- Holds a diver's right thigh to the leg frame that runs down its outer side.
- Fixes to the inner face of a metal sleeve, 45 mm wide. On its centre line are four M4 threads, 40, 66.5, 110 and 137 mm below the sleeve's top edge. The screws are M4 x 8 with button heads, 7.6 mm across and 2.2 mm high.
- The knee's moving parts begin 185 mm below that edge; stay above them. With the knee fully bent, to 120°, the shank's cuff also swings up behind the thigh: 50 mm behind the centre line it comes to 142 mm below that edge, and from there it rises rearward at 30°. Stay clear of it.
- The thigh is 130 to 140 mm across in its suit, and its outer side runs inward toward the knee by about 2.5°.
- A hook-and-loop strap, 25 mm wide and 1.2 mm thick, closes round the rest of the thigh. It pulls with up to 19 N under thrust.
- Sun, sea water, rinsing.
- 20 a year.

At 20 a year a mould doesn't pay, so I print it. ASA stands sunlight and sea water.

The shell is 3 mm thick and 176 mm long, which ends 9 mm above the knee's moving parts. The rear wing ends higher, and seen from the side it clears the shank's cuff by 2 mm when the knee is fully bent. It has a 32 mm inner curve with a straight wing on each side. The wings form a V, and thighs of up to about 145 mm lie flat against both. The shell leans in by 2.5° on a wedge-shaped back, to follow the thigh.

The strap passes through a slot in each wing. Outside each slot a bar 7.5 mm wide carries the pull. It bends across the printed layers, which are the weak direction, but 19 N over 29 mm gives only about 2 MPa.

The screw heads sit in recesses that leave 3 mm of plastic under them. The wedge is thin at the top, so the top head stands 0.5 mm proud; the other three are below the surface. The lowest hole is a slot.

The model, in FreeCAD:

```python
"""Right thigh cuff."""

import math
import FreeCAD as App
import Part
from FreeCAD import Vector

CLEAR = {3: 3.4, 4: 4.5, 5: 5.5}  # ISO 273 medium
CUFF_L, CUFF_BACK_W, CUFF_T, CUFF_R, CUFF_WRAP, CUFF_TILT = 176, 36, 3, 32, 48, 2.5
CUFF_HOLES, CUFF_SINK_D, CUFF_SEAT, CUFF_SLOT_L = (40, 66.5, 110, 137), 8.5, 3, 14
STRAP_W = 25
STRAP_SLOT_W = 3
STRAP_BAR = 7.5  # wide enough to bear the strap across the printed layers
THIGH_CUFF = dict(wing=45, strap=-108, slot_hole=3, edge=[  # y, z, radius
    (-18, 0, 3), (16, 0, 4), (18, -61, 30), (57, -66, 14), (57, -139, 14), (27, -145, 25), (5, -CUFF_L, 10), (-12, -CUFF_L, 15), (-57, -147, 14), (-57, -50, 20)])
X = Vector(1, 0, 0)
XY = App.Placement()
YZ = App.Placement(Vector(0, 0, 0), App.Rotation(Vector(1, 1, 1), 120))  # x along y, y along z


def polar(r, angle):
    return r * math.cos(math.radians(angle)), r * math.sin(math.radians(angle))


def pos(x, y, z):
    return App.Placement(Vector(x, y, z), App.Rotation())


def rounded_corners(corners):
    """For each corner (u, v) or (u, v, radius) of a closed polygon: where its arc starts, its middle and its end."""
    points, arcs = [Vector(c[0], c[1], 0) for c in corners], []
    for k, (corner, p) in enumerate(zip(corners, points)):
        r = corner[2] if len(corner) > 2 else 0
        back, on = (points[k - 1] - p).normalize(), (points[(k + 1) % len(points)] - p).normalize()
        half = back.getAngle(on) / 2
        arcs.append((p + back * (r / math.tan(half)), p + (back + on).normalize() * (r / math.sin(half) - r), p + on * (r / math.tan(half))) if r else (p, p, p))
    return arcs


def outline(plane, corners):
    """A face of straight sides with rounded corners."""
    arcs = rounded_corners(corners)
    edges = []
    for (start, middle, end), (following, _, _) in zip(arcs, arcs[1:] + arcs[:1]):
        if (end - start).Length > 1e-6:
            edges.append(Part.Arc(start, middle, end).toShape())
        if (following - end).Length > 1e-6:
            edges.append(Part.LineSegment(end, following).toShape())
    return Part.Face(Part.Wire(edges)).transformed(plane.toMatrix())


def panel(plane, u0, u1, v0, v1, r=0):
    return outline(plane, [(u0, v0, r), (u1, v0, r), (u1, v1, r), (u0, v1, r)])


CUFF_SHELL = App.Placement(Vector(-CUFF_T, 0, 0), App.Rotation(Vector(0, 1, 0), CUFF_TILT))  # the shell leans in toward the foot, on a wedge


def wing_frame(way):
    """Where a wing leaves the curve: y runs along it, x through it from the inside; way is 1 behind, -1 in front."""
    x, y = polar(CUFF_R, way * CUFF_WRAP)
    return CUFF_SHELL * App.Placement(Vector(x - CUFF_R, y, 0), App.Rotation(Vector(0, 0, 1), way * CUFF_WRAP))


def cuff_section(wing, radius):
    """The curve of that radius with its two straight wings, as corners."""
    tips = []
    for way in (-1, 1):
        x, y = polar(radius, way * CUFF_WRAP)
        along = polar(wing, way * (90 + CUFF_WRAP))
        tips.append((x - CUFF_R + along[0], y + along[1]))
    return [tips[0], (radius / math.cos(math.radians(CUFF_WRAP)) - CUFF_R, 0, radius), tips[1]]


def make_cuff(cuff):
    """For the left leg; its back lies on x = 0."""
    top, length = CUFF_SHELL * pos(0, 0, 10), CUFF_L + 20
    down = top.Rotation.multVec(Vector(0, 0, -length))
    part = outline(top * XY, cuff_section(cuff["wing"], CUFF_R + CUFF_T)).extrude(down)
    back = Part.makeBox(CUFF_R / 2, CUFF_BACK_W, CUFF_L, Vector(-CUFF_R / 2, -CUFF_BACK_W / 2, -CUFF_L))
    part = part.fuse(back).removeSplitter()
    part = part.cut(outline(top * XY, cuff_section(cuff["wing"] + CUFF_T, CUFF_R)).extrude(down))
    part = part.common(outline(YZ, cuff["edge"]).extrude(X * (-3 * CUFF_R)))
    for way in (1, -1):
        frame = wing_frame(way)
        y, z = way * (cuff["wing"] - STRAP_BAR - STRAP_SLOT_W / 2), cuff["strap"]
        slot_l = STRAP_W + STRAP_SLOT_W + 1
        slot = panel(frame * pos(-2 * CUFF_T, y, z) * YZ, -STRAP_SLOT_W / 2, STRAP_SLOT_W / 2, -slot_l / 2, slot_l / 2, STRAP_SLOT_W / 2)
        part = part.cut(slot.extrude(frame.Rotation.multVec(X * (4 * CUFF_T))))
    for k, at in enumerate(CUFF_HOLES):
        play = (CUFF_SLOT_L - CUFF_SINK_D) * (k == cuff["slot_hole"])
        for d, x in ((CLEAR[4], 0), (CUFF_SINK_D, -CUFF_SEAT)):
            hole = panel(pos(x, 0, 0) * YZ, -d / 2, d / 2, -at - (d + play) / 2, -at + (d + play) / 2, d / 2)
            part = part.cut(hole.extrude(X * -CUFF_R))
    return part.removeSplitter()


def make_left_thigh_cuff():
    return make_cuff(THIGH_CUFF)


left = make_left_thigh_cuff()

result = left.mirror(Vector(0, 0, 0), X)
Part.show(result)
```
